- Front half of a housing round a battery and the foot of a lift actuator, on a wheeled hospital device.
- Datum: x = 0 at the seam with the rear half, forward positive; y = 0 at mid-width; z = 0 on the steel tray below.
- Battery: 74 × 56 × 280 mm, 1.8 kg, centred at x = 0, y = 60, from z = 84 to 364. It must not shift.
- Actuator: tube of 48 mm, upright at x = y = 0, leaving through the roof. Its gearbox fills x = ±36, y = −88 to 28, z = 80 to 136; on it stands the motor, 60 mm across, at y = −56, up to z = 224.
- Two steel cheeks enter from the front, outer faces at y = ±46.2, up to z = 51.
- Main switch for a 22 mm hole at y = −76, z = 239. Its lever hangs down to a knob of 24 mm, 46 mm lower, which stands 34 mm out from the wall. Cables of 8 and 9 mm leave forward at y = 60 and 78, z = 44.
- Rear half: 3.5 mm tapping screws at y = ±81, z = 377, from pillars ending at x = 28. It is also screwed to two aluminium strips, 24 × 320 × 3 mm, which are bonded inside this half's side walls, across the seam, from z = 40 to 360. Tray: the same screws at x = 39, y = ±81.
- A moving column, 102 mm wide and centred on y = 0, passes at x = 81; keep 25 mm away.
- 150 a year.

The shell must hold a battery, two cables and four screws, so nearly all its shape is bosses, ribs and openings. Moulded ABS gives them in one shot, pulled forward off the seam, with 2.5 mm walls and 1° of draft.

The front wall lies at x = 46, which leaves 35 mm to the moving column. The main switch is not on this wall: its knob would reach x = 80, and its edge at y = −64 would be only 13 mm from the column's side at y = −51, not 25. It goes in the back wall of the rear half, at the same y and z, and that half's designer is asked for the hole, 22.4 mm wide. The switch's leads then cross the seam, and need a loop long enough to lay the rear half aside. Ribs at four levels locate the battery: one under it, one over it and two cut out to its outline with 0.3 mm of play.

At the top, two bosses with 2.7 mm pilots meet the rear half's pillars. At the foot, each tray screw bites into a stack of five short ribs, because a solid block there would sink. Those pilots lie across the mould's pull and are drilled afterwards. All the ribs are 1.5 mm thick where they leave the front wall; at 2.5 mm, as thick as the wall itself, they would leave sink marks on it. The battery's ribs end at x = 13, so that 0.5° of draft leaves them 0.97 mm at the tip. Three ribs so thin would give a tray screw only 4 mm of thread; five give 7. The tray screw is 25 mm long and reaches z = 22, but its last 3 mm are its point, so the ribs stand 4 mm apart and end below z = 18. The pilot is 23 mm deep.

The roof has a rounded notch 60 mm wide for the actuator. The front wall is open for 94 mm at the bottom, 1 mm clear of each cheek.

CAD program (build123d, mm):

```python
"""Tower front, drawn in the machine's frame: the seam lies at x = -132, and the tray's top at z = 206."""

import functools
import math
from build123d import *

LEFT, RIGHT = 1, -1
CLEAR = {2: 2.4, 3: 3.4, 4: 4.5, 5: 5.5, 6: 6.6, 8: 9, 10: 11, 12: 12.5}  # clearance holes
FINGER = 25  # the gap that does not crush a finger, ISO 13854
SHELL, DRAFT, RIB_DRAFT = 2.5, 1, 0.6  # wall and draft of the moulded housings
RIB = 1.55  # a rib's thickness at the wall's outer face; it is 1.5 where it leaves the inner one, so that the wall does not sink
SLOPE, RIB_SLOPE = (math.tan(math.radians(a)) for a in (DRAFT, RIB_DRAFT))
PILOT, TAPPING_CLEAR, BOSS, BOSS_H = 2.7, 3.9, 6.4, 18  # for 3.5 mm screws in plastic
WELL, WELL_FLOOR, PILLAR = 7.4, 3, 11  # hollow pillars, in which the screw heads sit
LIFT_DOWN = 428
POST = 82.55
SLEEVE_Z = (710, 1746)
LUG_T = 4.76
CHEEK_Y, CHEEK_TOP = POST / 2 + 0.2, SLEEVE_Z[0] - LIFT_DOWN - FINGER
TOWER_X = (-178, -86)
TOWER_Y = 105
TOWER_Z = (206, 596)
TOWER_SEAM = sum(TOWER_X) / 2
TOWER_FEET = [(x, y) for x in (TOWER_X[0] + 7, TOWER_X[1] - 7) for y in (-TOWER_Y + 24, TOWER_Y - 24)]
TOWER_BOSS_X = TOWER_X[1] - BOSS_H
TOWER_SCREWS = [(y, TOWER_Z[1] - 13) for y in (-TOWER_Y + 24, TOWER_Y - 24)]
SEAM_STRIP, SEAM_LEVELS = (24, 320, 3.04), range(256, 557, 75)
SEAM_SCREWS = [(TOWER_SEAM - SEAM_STRIP[0] / 4, z) for z in SEAM_LEVELS]
BATTERY, BATTERY_AT = (74, 56, 280), (TOWER_SEAM, 60, 290)
SWITCH_AT, TOWER_PORTS = (-76, 445), [(60, 250), (78, 250)]
MAIN_D = 9
CABLE_D = 8
GROMMET_WALL = 2
TOWER_CABLES = (CABLE_D, MAIN_D)
DOWN = (Align.CENTER, Align.CENTER, Align.MAX)


def face_at(normal, at):
    """The plane that looks along normal ("+X" ... "-Z") at that coordinate, and how two sizes lie in it: (y, z), (x, z) or (x, y)."""
    k, way = "XYZ".index(normal[1]), Vector(*[(1 if normal[0] == "+" else -1) * (a == normal[1]) for a in "XYZ"])
    return lambda u, v: Plane(origin=tuple([u, v][:k] + [at] + [u, v][k:]), z_dir=way).location


def holes(normal, at, points, d, depth, lead=0):
    """Holes into the face that looks along normal."""
    with Locations(*[face_at(normal, at)(*p) for p in points]):
        Cylinder(d / 2, depth, align=DOWN, mode=Mode.SUBTRACT)
        if lead:
            Cone(d / 2 - 0.1, d / 2 + lead, lead + 0.1, align=DOWN, mode=Mode.SUBTRACT)


def block(x, y, z, r=0, along=Axis.Z, mode=Mode.ADD):
    """A box between pairs of coordinates, its edges along one axis rounded."""
    box = Solid.make_box(x[1] - x[0], y[1] - y[0], z[1] - z[0], Plane((x[0], y[0], z[0])))
    return add(box.fillet(r, box.edges().filter_by(along)) if r else box, mode=mode)


def about(half, middle=0):
    return (middle - half, middle + half)


def outline(points):
    """A face through corners (u, v) or (u, v, radius)."""
    face = Face(Wire.make_polygon([p[:2] for p in points]))
    for p in points:
        if len(p) > 2:
            face = face.fillet_2d(p[2], [min(face.vertices(), key=lambda v: math.dist((v.X, v.Y), p[:2]))])
    return face if face.normal_at().Z > 0 else -face


def prism(face, normal, span, mode=Mode.ADD):
    """Extrudes a flat outline between two coordinates along X (it lies in y, z), Y (x, z) or Z (x, y)."""
    plane = {"X": Plane.YZ.offset(span[0]), "Y": Plane.XZ.offset(-span[1]), "Z": Plane.XY.offset(span[0])}[normal]
    return extrude(plane * face, amount=span[1] - span[0], dir=plane.z_dir, mode=mode)


def bosses(normal, at, points, d, length, mode=Mode.SUBTRACT):
    """Drafted pins that end on the face that looks along normal; taken from a shell's room, they stand in the shell."""
    with Locations(*[face_at(normal, at)(*p) for p in points]):
        Cone(d / 2 + length * RIB_SLOPE, d / 2, length, align=DOWN, mode=mode)


def wells(normal, at, points):
    """The hollows of pillars that end on the face that looks along normal."""
    with BuildPart() as pins:
        bosses(normal, at - WELL_FLOOR * (1 if normal[0] == "+" else -1), points, WELL, 100, Mode.ADD)
    return pins.part


def screw_wells(normal, at, points, d=TAPPING_CLEAR):
    holes(normal, at, points, d, WELL_FLOOR)
    add(wells(normal, at, points), mode=Mode.SUBTRACT)


def grommet_hole(cable_d):
    return cable_d + 2 * GROMMET_WALL


def tower_body(front, inset):
    """Half of the tall housing as a solid, which runs on below its open foot and past the seam."""
    way, deep = (1 if front else -1), (TOWER_X[1] - TOWER_X[0]) / 2 - inset
    half, narrow = TOWER_Y - inset + SLOPE, TOWER_Y - inset - deep * SLOPE
    plan = outline([(TOWER_SEAM - way, -half), (TOWER_SEAM + way * deep, -narrow, 16 - inset), (TOWER_SEAM + way * deep, narrow, 16 - inset), (TOWER_SEAM - way, half)])
    body = Solid.extrude(Pos(0, 0, TOWER_Z[0] - 30) * plan, (0, 0, 500)).split(Plane(origin=(TOWER_SEAM, 0, TOWER_Z[1] - inset), z_dir=(way * SLOPE, 0, 1)), Keep.BOTTOM)
    return body.fillet(5 - inset, [e for e in body.faces().sort_by(Axis.Z)[-1].edges() if way * (e.center().X - TOWER_SEAM) > 0])


def tower_notch(front):
    """The actuator's way through the roof."""
    way = 1 if front else -1
    with BuildPart() as notch:
        prism(outline([(TOWER_SEAM - way, -30), (TOWER_SEAM + way * 30, -29, 22), (TOWER_SEAM + way * 30, 29, 22), (TOWER_SEAM - way, 30)]), "Z", about(6, TOWER_Z[1]))
    return notch.part


@functools.cache
def tower_moulding(front):
    """Ribs hold the battery all round; each half has two feet on the tray."""
    (x, y, z), way = BATTERY_AT, (1 if front else -1)
    wall, inner = TOWER_X[front], y - BATTERY[1] / 2
    end = TOWER_SEAM + way * (SEAM_STRIP[0] / 2 + 1)  # the battery's ribs stop short of the seam strips
    rib = lambda level: outline([(end, level + 0.29), (wall, level), (wall, level + RIB), (end, level + RIB - 0.29)])
    with BuildPart() as ribs:
        for level in (z - RIB, z + 70, z + BATTERY[2] - 50, z + BATTERY[2]):
            prism(rib(level), "Y", (inner - 3, TOWER_Y))
        for level in (z + 70, z + BATTERY[2] - 50):
            block(about(BATTERY[0] / 2 + 0.3, x), about(BATTERY[1] / 2 + 0.3, y), (level, level + 3), mode=Mode.SUBTRACT)
        for _, across in TOWER_FEET[:2]:  # each screw bites into a stack of five ribs, all below its point
            for level in (TOWER_Z[0] + 4 * k for k in range(5)):
                prism(outline([(wall, level - 0.1), (wall - way * 11, level), (wall - way * 11, level + RIB - 0.2), (wall, level + RIB - 0.1)]), "Y", about(4, across))
    with BuildPart() as room:
        add(tower_body(front, SHELL))
        add(ribs.part, mode=Mode.SUBTRACT)
    with BuildPart() as shell:
        add(tower_body(front, 0))
        add(room.part, mode=Mode.SUBTRACT)
        block(sorted((TOWER_SEAM, wall + way)), about(200), (TOWER_Z[0], 700), mode=Mode.INTERSECT)
        add(tower_notch(front), mode=Mode.SUBTRACT)
        if front:
            bosses("-X", TOWER_BOSS_X, TOWER_SCREWS, BOSS, BOSS_H - 1, Mode.ADD)
            holes("-X", TOWER_BOSS_X, TOWER_SCREWS, PILOT, BOSS_H - SHELL)
            for port, d in zip(TOWER_PORTS, TOWER_CABLES):
                holes("+X", wall, [port], grommet_hole(d), SHELL + 1)
            block(about(6, wall), about(CHEEK_Y + LUG_T + 1), (TOWER_Z[0], CHEEK_TOP + 4), mode=Mode.SUBTRACT)
        else:
            bosses("+X", TOWER_BOSS_X, TOWER_SCREWS, PILLAR, TOWER_BOSS_X - wall - 1, Mode.ADD)
            screw_wells("+X", TOWER_BOSS_X, TOWER_SCREWS)
            holes("-X", wall, [SWITCH_AT], 22.4, SHELL + 1)  # the main switch, away from the moving column
    return shell.part


front = True

with BuildPart() as shell:
    add(tower_moulding(front))
    holes("-Z", TOWER_Z[0], TOWER_FEET, PILOT, 23)  # for screws 25 long, through the tray
    if not front:
        for normal, side in (("+Y", LEFT), ("-Y", RIGHT)):
            holes(normal, side * TOWER_Y, SEAM_SCREWS, CLEAR[3], SHELL + 1)

result = shell.part
```
